Foot of a robot arm. Datum: centre of its underside, z up, x toward the cable entry.

- Below: a flat steel plate with four M10 bolts on a 180 mm circle at 45°, 135°, 225° and 315°, tightened from above, and two 6 mm dowels on a 192 mm circle at ±90°.
- Above: a flange, 148 mm across, seats at z = 63.2. Its socket is 115 mm in bore and 13.2 mm deep to the screw heads on its floor, sealed by a 1.5 mm O-ring at z = 71. Twelve M5 screws, the first at 15°, slope down and inward at 54.7° to the axis and cross radius 57.5 at z = 65.2. A 2 mm dowel sits at radius 65.85, 90°.
- An M20 × 1.5 cable gland enters at z = 36. Inside, a cable coil needs 85 mm across, and an earth wire an M4 screw. The coil is fitted from below, then covered and sealed.
- Load: 450 N down, 459 N m tilting, 459 N m twisting about z.
- IP54. 1000 a year.

A hollow foot with pockets and a cable boss would waste most of a billet. At 1000 a year a gravity die pays, so the base is cast in A356, with both ends turned.

It flares from 148 mm at the flange to 204 mm at the plate, which leaves room outside the cable space for the bolts. The worst bolt sees 459 / (2 × 0.09) = 2.6 kN from tilting. Twisting asks 459 / (4 × 0.09) = 1.3 kN of friction at each bolt, or 8.5 kN of clamping at a friction of 0.15; a tightened M10 of class 8.8 gives about 25 kN. The bolts stand on 13 mm floors in pockets 36 mm wide, open upward for washer and key.

The spigot has 0.045 mm play all round and carries the O-ring's groove above the screw holes. Those holes run through into the cable room, past the O-ring, so their screws go in with thread locker, which seals them. The cable room, about 125 mm across, opens downward. A 4 mm recess takes the cover, with a step for its O-ring.

Further pockets in the underside lighten the thick rim. They lie outside the cover's recess, so they need no seal. Pockets taper by 2° to 4° to leave the die. The gland has a flat boss 40 mm wide.

The part in build123d (millimetres):

```python
"""Base."""

import math
from collections import namedtuple
from types import SimpleNamespace as Sizes
from build123d import *

SHOULDER_HEIGHT = 165.2
LEAD_IN = 0.5
SUNK = 0.3
SPIGOT_LENGTH = 10.8
SEAM_PLAY = 0.045
SEAM_RING_Z = 7.8
SEAM_SCREW_Z, SEAM_COUNT = 2, 12  # where a seam's screws enter the spigot
SEAM_LEAN = math.degrees(math.atan(math.sqrt(2)))  # to the axis: screws a third of a turn apart stand square to each other
PITCH = {2: 0.4, 2.5: 0.45, 3: 0.5, 4: 0.7, 5: 0.8, 6: 1, 10: 1.5}
CLEARANCE = {2: 2.4, 2.5: 2.9, 3: 3.4, 4: 4.5, 5: 5.5, 6: 6.6, 10: 11}
DOWEL_D, DOWEL_LENGTH, DOWEL_PROUD = 2, 6, 2  # clocks each seam
ARM = Sizes(name="Arm", tube=12.5, tube_bore=11, bush=14, shaft=17, shaft_bore=14, groove=16.15, circlip=1.5, clutch=22, tooth=28.4, pins=27, guides=28,
            mouth=41.3, slider=33.5, carrier=45.5, arm=30.2, pivot=29, solenoid=43, posts=49, post_angles=(90, 200, 335), heat_angles=(25,),
            code=Sizes(reader="iC-MU", pole=1.28, pairs=64, r=28),
            board=53, gap=42, teeth=62, arch=24, centre_leads={"power": 52, "in": 45, "out": 54}, edge_leads={"power": 62, "in": 90, "out": 60}, brake_lead=25,
            plugs=Sizes(motor=(28, -2), centre_power=(16, 27), edge_power=(28.5, 27), data={"in": (-5, 20), "out": (26, -20)}, brake=(0, -26)))
LARGE = Sizes(name="Large", neck=74, belly=(75.5, 90), crown=71.5, height=201, branch_z=102, branch_x=79.8, flare=2.5, wall=4.5,
              rim=(127, 162, 181), trim=(150, 172, 185), cap_wall=2.8, cap_round=8, cap_fillet=1.4, pillar=(4, 70), pillars=63.5, pillar_angles=(45, 135, 225, 315),
              spigot=57.5, spigot_bore=50, web=18.2, seam_screw=(5, 14), seam_grip=4.5, band_from=6, slide_ring=4,
              rear=ARM, deck=117.5, floor=12, wave=Sizes(waves=4.5, thickness=0.55, free=14, newtons=310),
              gear=Sizes(size=32, series="high-torque", ratio=120, rated=178, lasting=281, peak=459, grams=3600,
                         face=24.5, ring=30.2, seat=70, r=71, hub=57.5, pitch=40.5, bearing=29, width=7,
                         shaft=22.5, bore=18, cover=6, thread=5, bolts=66, bolt_length=50, output_bolts=50, output_length=16),
              motor=Sizes(r=57.5, stack=25, winding=6, rim=2.5, gap=42, bore=33, slots=24, torque=3.5, peak=10, rpm=2250, idle=2560, amps=16, grams=1300,
                          lead=105, set_screw=(3, 10)))
O_RING, GLAND_DEPTH, GLAND_WIDTH = 1.5, 1.15, 2.1  # cord, and its groove
BASE_R, BASE_RIM, BASE_ROOM, BASE_BOLTS, POCKET_FLOOR, POCKET_WIDTH = 102, 13, 63, 90, 13, 36
BASE_HEIGHT = SHOULDER_HEIGHT - LARGE.branch_z
BOSS_FACE = 102.5
BOSS_WIDTH = 40
GLAND_Z = 36
COVER_R = 72.5
COVER_SCREWS = 68.5
COVER_RECESS = 4
COVER_RING = 127
EARTH_R, EARTH_ANGLE, EARTH_Z = 56, 90, 30
Bore = namedtuple("Bore", "at d depth kind pitch", defaults=("plain", None))  # at: on the face, z out of the work


def polar(r, angle):
    return r * math.cos(math.radians(angle)), r * math.sin(math.radians(angle))


def spaced(count, start=0.0):
    return [start + 360 * n / count for n in range(count)]


def around(r, angles, z=0.0, down=False):
    """Places on a circle, looking up or down."""
    return [Pos(*polar(r, a), z) * Rot(180 * down, 0, 0) for a in angles]


def radial(r, angles, z):
    """Places on a cylinder, looking outward."""
    return [Rot(0, 0, a) * Pos(r, 0, z) * Rot(0, 90, 0) for a in angles]


def broken(corners):
    """An outline with its chamfers: a corner's third number is the size of its chamfer."""
    points = []
    for before, corner, after in zip(corners[-1:] + corners, corners, corners[1:] + corners[:1]):
        here = Vector(*corner[:2])
        ends = [here + (Vector(*p[:2]) - here).normalized() * corner[2] for p in (before, after)] if len(corner) > 2 else [here]
        points += [(p.X, p.Y) for p in ends]
    return points


def sketch_of(corners, plane=Plane.XZ):
    """A sketch from corners; on XZ these are (radius, height) of a turned piece."""
    with BuildSketch(plane) as sketch:
        with BuildLine():
            Polyline(broken(corners), close=True)
        make_face()
    return sketch.sketch


def oblong(x0, x1, y0, y1, edge=None):
    return [(x, y, edge) if edge else (x, y) for x, y in ((x0, y0), (x1, y0), (x1, y1), (x0, y1))]


def turned(corners):
    with BuildPart() as piece:
        revolve(sketch_of(corners), Axis.Z)
    return piece.part


def tapped(places, d, depth, pitch=None):
    return [Bore(at, d, depth, "tap", pitch or PITCH[d]) for at in places]


def cleared(places, d, depth, kind="plain"):
    return [Bore(at, CLEARANCE[d], depth, kind) for at in places]


def sink_diameter(bore):
    return 2.24 * next(d for d, hole in CLEARANCE.items() if hole == bore.d)  # ISO 10642


def cutters(bores):
    """The room that each hole takes: a thread at its major diameter with the tap drill's run-out, a countersink with its cone."""
    solids = []
    for bore in bores:
        r, wall = bore.d / 2, [(bore.d / 2, 0.5), (bore.d / 2, -bore.depth)]
        if bore.kind == "tap":
            wall += [(r - bore.pitch / 2, -bore.depth), (r - bore.pitch / 2, -bore.depth - 2 * bore.pitch)]
        if bore.kind == "sunk":
            top = sink_diameter(bore) / 2 + SUNK
            wall = [(top, 0.5), (top, 0), (r, r - top), (r, -bore.depth)]
        outline = Wire.make_polygon([(x, 0, z) for x, z in [(0, 0.5), *wall, (0, wall[-1][1])]])
        solids.append(bore.at * Solid.revolve(Face(outline), 360, Axis.Z))
    return solids


def seam_places(j, back):
    """Places on the screws' axes, so far back from where they enter the spigot."""
    return [at * Rot(0, SEAM_LEAN - 90, 0) * Pos(0, 0, back) for at in radial(j.spigot, spaced(SEAM_COUNT, 180 / SEAM_COUNT), SEAM_SCREW_Z)]


def dowel_place(j):
    return Pos(0, (j.spigot + j.neck) / 2 + 0.1, 0)


def seam_groove(j):
    """Radius and both edges of the O-ring's groove in a spigot."""
    return j.spigot - GLAND_DEPTH, SEAM_RING_Z - GLAND_WIDTH / 2, SEAM_RING_Z + GLAND_WIDTH / 2


def seam_groove_room(j):
    r, low, high = seam_groove(j)
    return turned(oblong(r, j.spigot + 1, low, high))


def spigot_holes(j, at=Pos()):
    d, length = j.seam_screw
    return [*tapped([at * p for p in seam_places(j, d / 2)], d, d / 2 + length - j.seam_grip + 3 * PITCH[d]),
            Bore(at * dowel_place(j), DOWEL_D, DOWEL_LENGTH - DOWEL_PROUD, "ream")]


def base_bolts(z):
    return around(BASE_BOLTS, spaced(4, 45), z)


def base_dowels():
    return around(BASE_R - 6, (90, 270), down=True)


def cover_screws(z):
    return around(COVER_SCREWS, spaced(8, 22.5), z, down=True)


def earth_place():
    return around(EARTH_R, [EARTH_ANGLE], EARTH_Z, down=True)[0]


def base_holes():
    return [*cleared(base_bolts(POCKET_FLOOR), 10, POCKET_FLOOR + 1), *(Bore(at, 6, 7, "ream") for at in base_dowels()),
            *tapped(cover_screws(COVER_RECESS), 3, 8), *tapped([earth_place()], 4, 9), *tapped(radial(BOSS_FACE, [0], GLAND_Z), 20, 12, 1.5),
            *(Bore(at, 18.5, BOSS_FACE - BASE_ROOM + 6) for at in radial(BOSS_FACE, [0], GLAND_Z)), *spigot_holes(LARGE, Pos(0, 0, BASE_HEIGHT))]


def base_hollows():
    """The room for the cable, and the lightening pockets round it"""
    bore = LARGE.spigot_bore
    with BuildPart() as hollows:
        revolve(sketch_of([(0, -5), (BASE_ROOM + 0.2, -5), (BASE_ROOM - 1.5, BASE_HEIGHT - 14), (bore + 0.9, BASE_HEIGHT - 6),
                           (bore - 0.1, BASE_HEIGHT + 22), (0, BASE_HEIGHT + 22)]), Axis.Z)
        with BuildSketch(Plane.XY.offset(EARTH_Z)), Locations(polar(EARTH_R + 4, EARTH_ANGLE)):  # boss of the earth screw
            SlotCenterToCenter(8, 8, rotation=EARTH_ANGLE)
        extrude(amount=BASE_HEIGHT - 5 - EARTH_Z, taper=-2, mode=Mode.SUBTRACT)
        with BuildSketch(Plane.XY.offset(-5)):
            for angle in (90, 180, 270):
                SlotArc(Edge.make_circle(82, start_angle=angle - 24, end_angle=angle + 24), 13)
        extrude(amount=34, taper=4)
        with BuildSketch(Plane.XY.offset(-5)), Locations((83, 0)):
            SlotOverall(30, 15, rotation=90)
        extrude(amount=25, taper=4)
    return hollows.part


def base_casting(stock=0.0):
    """The flared foot with its bolt pockets and cable boss; stock stands on the faces that are machined."""
    j, top = LARGE, BASE_HEIGHT + SPIGOT_LENGTH + stock
    with BuildPart() as base:
        revolve(sketch_of([(0, -stock), (BASE_R + stock / 30, -stock), (BASE_R - BASE_RIM / 30, BASE_RIM), (j.neck, BASE_HEIGHT),
                           *([(j.neck - 0.5, BASE_HEIGHT + stock)] if stock else []), (j.spigot - SEAM_PLAY + 1.5 * stock, BASE_HEIGHT + stock),
                           (j.spigot - SEAM_PLAY + stock, top, LEAD_IN), (0, top)]), Axis.Z)
        with BuildSketch(Plane.YZ.offset(BASE_ROOM)) as boss:
            Polygon((-BOSS_WIDTH / 2 - 1, -stock), (BOSS_WIDTH / 2 + 1, -stock), (BOSS_WIDTH / 2 - 1, GLAND_Z + 18), (1 - BOSS_WIDTH / 2, GLAND_Z + 18), align=None)
            fillet(boss.vertices().group_by(Axis.Y)[-1], 14)
        extrude(amount=BOSS_FACE - BASE_ROOM + stock)
        if stock:  # with draft
            extrude(sketch_of([(BOSS_FACE + stock, -2 * stock), (BASE_R + 19, -2 * stock), (BOSS_FACE, BASE_HEIGHT + 9)]), BOSS_WIDTH, both=True, mode=Mode.SUBTRACT)
        with BuildSketch(Plane.XY.offset(POCKET_FLOOR)):
            with PolarLocations(BASE_BOLTS + 11, 4, 45):
                SlotCenterToCenter(10, POCKET_WIDTH)
        extrude(amount=BASE_HEIGHT - POCKET_FLOOR, taper=-2, mode=Mode.SUBTRACT)
        add(base_hollows(), mode=Mode.SUBTRACT)
    return base.part


def cover_seat():
    """The recess of the cover, and in it the step of its O-ring"""
    rim, ring = COVER_R + 0.5, COVER_RING / 2 + O_RING + 0.2
    return [(rim, 0), (rim, COVER_RECESS), (ring, COVER_RECESS), (ring, COVER_RECESS + GLAND_DEPTH), (BASE_ROOM - 1, COVER_RECESS + GLAND_DEPTH)]


with BuildPart() as base:
    add(base_casting())
    revolve(sketch_of([*cover_seat(), (BASE_ROOM - 1, 0)]), Axis.Z, mode=Mode.SUBTRACT)
    add(Pos(0, 0, BASE_HEIGHT) * seam_groove_room(LARGE), mode=Mode.SUBTRACT)
    add(cutters(base_holes()), mode=Mode.SUBTRACT)

result = base.part
```
